One pin design is to serve two places on a battery carrier: finding a battery pack on its rests, and finding a car body from below. Both have holes for 20 mm pins.

- Pack rest: a hole 32 mm wide and 17 mm deep. Below it come an 18 mm long steel sleeve, 13 mm inside and 18 mm outside, then an M12 thread in 12 mm plate. The pack sits on the rest's face, and nothing broader than its hole may stand above that face.
- Car locator: a 12 mm link with a 13.5 mm hole lies on a 30 mm rod, which has an M12 thread 20 mm deep.
- Catch: at least 8 mm off centre.
- Side force: 2.7 kN from the pack in a stop; 1 kN from the car.
- Many entries a day; worn pins are replaced.
- 96 a year.

The two thread depths settle the tail. At 30 mm it passes the sleeve and fills the 12 mm plate; on the rod it passes the link and enters 18 of the 20 mm.

A 30 mm collar seats on the sleeve or the link. It is 16 mm high and stays 1 mm below the rest's face. Above it a 20 mm shank runs to 42 mm, then a nose tapers to 2 mm at 68 mm. That catches 9 mm off centre.

With 2.7 kN at the top of the shank, tipping about the sleeve's edge pulls the thread with 2.7 x 42 / 9 = 12.6 kN: 180 MPa at its 9.4 mm relief. 42CrMo4 carries this and resists wear.

All of it is turned from bar, with a relief behind the thread so that the collar seats fully. A 6 mm hole right across the collar takes a tommy bar on the rod. In the rest the collar is sunk, so there the pin must be turned by its shank. To hold against 12.6 kN the thread wants about 0.2 x 12.6 x 12 = 30 N m, and on a smooth shank pliers that give this score the face that locates the pack. So the shank has an 8 mm hole right across, 30 mm above the collar's seat, for a bar. Its edges are rounded to 1 mm, so that they don't catch the pack. A stop bends the shank there with 2.7 x 12 = 32 N m, or 130 MPa, which it carries.

The part in build123d (millimetres):

```python
"""Locating pin."""

from build123d import *

PAD_SINK = 17
X, Y, Z = Vector(1, 0, 0), Vector(0, 1, 0), Vector(0, 0, 1)


def at(x=0, y=0, z=0, up=Z, along=None):
    """A place whose z axis points up and whose x axis points along."""
    if along is None:
        along = Y if abs(up.X) > 0.99 else X
    return Plane((x, y, z), along, up).location


def drill(d, depth, places):
    """Holes centred on places, which run to depth on either side."""
    with Locations(*places):
        Hole(d / 2, depth)


def half_section(points):
    """The section of a turned piece, from (radius, z) points."""
    with BuildSketch(Plane.XZ) as section:
        Polygon(*points, align=None)
    return section.sketch


LOCATING_TAIL, LOCATING_RELIEF, LOCATING_COLLAR = 30, 4, PAD_SINK - 1  # the collar lies below the face of a pad
LOCATING_PIN = [
    (0, -LOCATING_TAIL), (4.7, -LOCATING_TAIL), (6, 1.3 - LOCATING_TAIL), (6, -LOCATING_RELIEF), (4.7, -LOCATING_RELIEF), (4.7, 0), (15, 0), (15, LOCATING_COLLAR),
    (10, LOCATING_COLLAR), (10, 42), (1, 68), (0, 68),
]

with BuildPart() as pin:
    revolve(half_section(LOCATING_PIN), Axis.Z)
    drill(6, 15, [at(0, 0, LOCATING_COLLAR / 2, X)])  # for a tommy bar
    drill(8, 15, [at(0, 0, 30, Y)])  # for a bar in the rest, where the collar is sunk
    fillet(pin.edges().filter_by(GeomType.LINE, reverse=True).filter_by_position(Axis.Z, 25, 35), 1)  # the mouths of that hole

result = pin.part
```
